The front beam of a field robot's suspension swings on a fixed pin. This part holds the pin at the front end of two frame rails. The datum is the pin's axis.

- Locate a pin 30 mm in diameter, which is welded in; its 44 mm collar rests on the front.
- Close and join two rails, each 40 mm wide and 100 mm high, centred 60 mm to either side. They reach from 10 mm below the axis to 90 mm above it.
- Work with a second pin support 90 mm behind.
- Withstand 3.1 kN vertically and a 2.2 kN forward pull along the pin. Leaning links tie the beam's ends to the side beams below, so the vertical load acts in effect 120 mm behind this part.
- Outdoors, painted, welded in place.
- Quantity: 2 a year.

The vertical load acts behind both supports, so the rear one carries more than the whole of it, 3100 × 120 / 90 = 4.13 kN, and this one steadies the pin the other way with 3100 × (120 − 90) / 90 = 1.03 kN. On an 8 mm plate with a 30 mm pin, that presses with 1030 / (30 × 8) = 4.3 N/mm², which is low. The forward pull goes into the welds round the pin, since the collar cannot hold it that way.

I cut it by laser from S355, 176 × 126 × 8, with 5 mm corners. The rails' outer faces are 160 mm apart, so 8 mm of plate stands out on each side as a ledge for the fillet welds. The top edge is level with the rails. The lower edge goes 36 mm below the axis, because the pin sits near the rails' underside and needs metal beneath it; 21 mm remains under the hole.

The hole is 30.3 mm, so the pin slides in before it is welded.

The model, in OpenSCAD:

```openscad
// Pivot plate, drawn lying on its rear face: z is the pin's axis and points to the front, y points up.

$fn = 96;

BEAM_Z = 940;
PIVOT_D = 30;
SPINE_Z = 980;
SPINE_RAIL_W = 100;
SPINE_TOP = SPINE_Z + SPINE_RAIL_W / 2;
SPINE_PLATE_W = 176;
PIVOT_PLATE = 8;
eps = 0.01;

// Holes along z at [x, y].
module pierce(d, spots, z0 = 0, z1 = 30) {
    for (spot = spots)
        translate([spot[0], spot[1], z0 - eps])
            cylinder(d = d, h = z1 - z0 + 2 * eps);
}

// A block between [from, to] on each axis, with rounded corners seen along z.
module block(x, y, z, radius) {
    translate([x[0], y[0], z[0]])
        linear_extrude(z[1] - z[0])
            offset(r = radius)
                offset(delta = -radius)
                    square([x[1] - x[0], y[1] - y[0]]);
}

function about(size, middle = 0) = [middle - size / 2, middle + size / 2];

difference() {
    block(about(SPINE_PLATE_W), [-36, SPINE_TOP - BEAM_Z], [0, PIVOT_PLATE], 5);
    pierce(PIVOT_D + 0.3, [[0, 0]]);
}
```
